One axle, two jobs on an underwater winch: it carries an acetal idler gear, and elsewhere an acetal rope sheave. Both are 14 mm wide with a bore of 12 to 12.1 mm, and turn slowly in sea water.

Each axle stands out from one side of a 6 mm stainless plate with a 10.2 mm hole; both sides can be reached. The winch's zinc anodes protect the plate and the bare steel bolted to it. Take the plate's face as zero. The wheel's near face must lie 28.2 mm out, to line up with its neighbours. The wheel must come off without disturbing the axle.

The gear pushes sideways with 92 N. The sheave is the hard case: when a wave snatches the rope at 640 N, it turns through 105° and loads the axle with 1.0 kN at mid-width. At the rated pull of 490 N it is 780 N. Ten a year.

The sheave's 1.0 kN acts 35 mm from the plate, so this is a cantilever. I turn it from cold-drawn 304 bar in one piece: M10 stud, 20 mm shoulder, 11.9 mm journal.

The shoulder is 28 mm long and sets the wheel's place. At the journal's root the load acts at 7.2 mm, which gives 1,015 × 7.2/165 = 44 MPa. A groove for a 9 mm clip lies beyond the wheel, and lets it off without touching the nut. A 5 mm cross hole takes a bar to hold the axle while the nut is tightened.

The joint at the plate is the weak spot. It sees 36 N m, and stays closed only with about 36,000/3.15 = 11.4 kN of preload, or 197 MPa in the thread. Tightening also twists the thread, which even when greased brings it to about 1.3 × 197 = 256 MPa. Soft 304 yields at about 200, so it won't do: I order the bar cold-drawn, with a certified yield of at least 350 MPa. That is 350/256 = 1.37 times what the thread sees, which leaves some room for scatter in tightening. The rated 490 N needs 8.7 kN. The tightening torque must be set by test.

The model, in CadQuery:

```python
"""Stub axle. Carries the idler gear, and elsewhere a rope sheave. Of cold-drawn 304 bar that yields at 350 MPa or more."""

import cadquery as cq

GEAR_W = 14
STUB_SHOULDER = 28
STUB_D = 12

STUB_THREAD, STUB_GROOVE = 22, (STUB_SHOULDER + GEAR_W + 0.4, 1.3, 9)   # the groove takes a DIN 6799 clip of 9
STUB_END = STUB_GROOVE[0] + 4
STUB_SCREW = [(4, -STUB_THREAD), (5, 1 - STUB_THREAD), (5, 0), (10, 0)]
STUB_JOURNAL = [(10, STUB_SHOULDER), (STUB_D / 2 - 0.05, STUB_SHOULDER), (STUB_D / 2 - 0.05, STUB_END - 0.5), (STUB_D / 2 - 0.55, STUB_END)]
STUB_HOLE_D = 5   # for a tommy bar, against the nut

z, width, d = STUB_GROOVE
groove = [(STUB_D / 2 - 0.05, z), (d / 2, z), (d / 2, z + width), (STUB_D / 2 - 0.05, z + width)]
outside = STUB_SCREW + STUB_JOURNAL[:2] + groove + STUB_JOURNAL[2:]

part = (
    cq.Workplane("XZ")
    .polyline([(0, -STUB_THREAD), *outside, (0, STUB_END)])
    .close()
    .revolve(360, (0, 0, 0), (0, 1, 0))
)
tommy_hole = (
    cq.Workplane("YZ", origin=(0, 0, STUB_SHOULDER / 2))
    .circle(STUB_HOLE_D / 2)
    .extrude(11, both=True)
)

result = part.cut(tommy_hole)
```
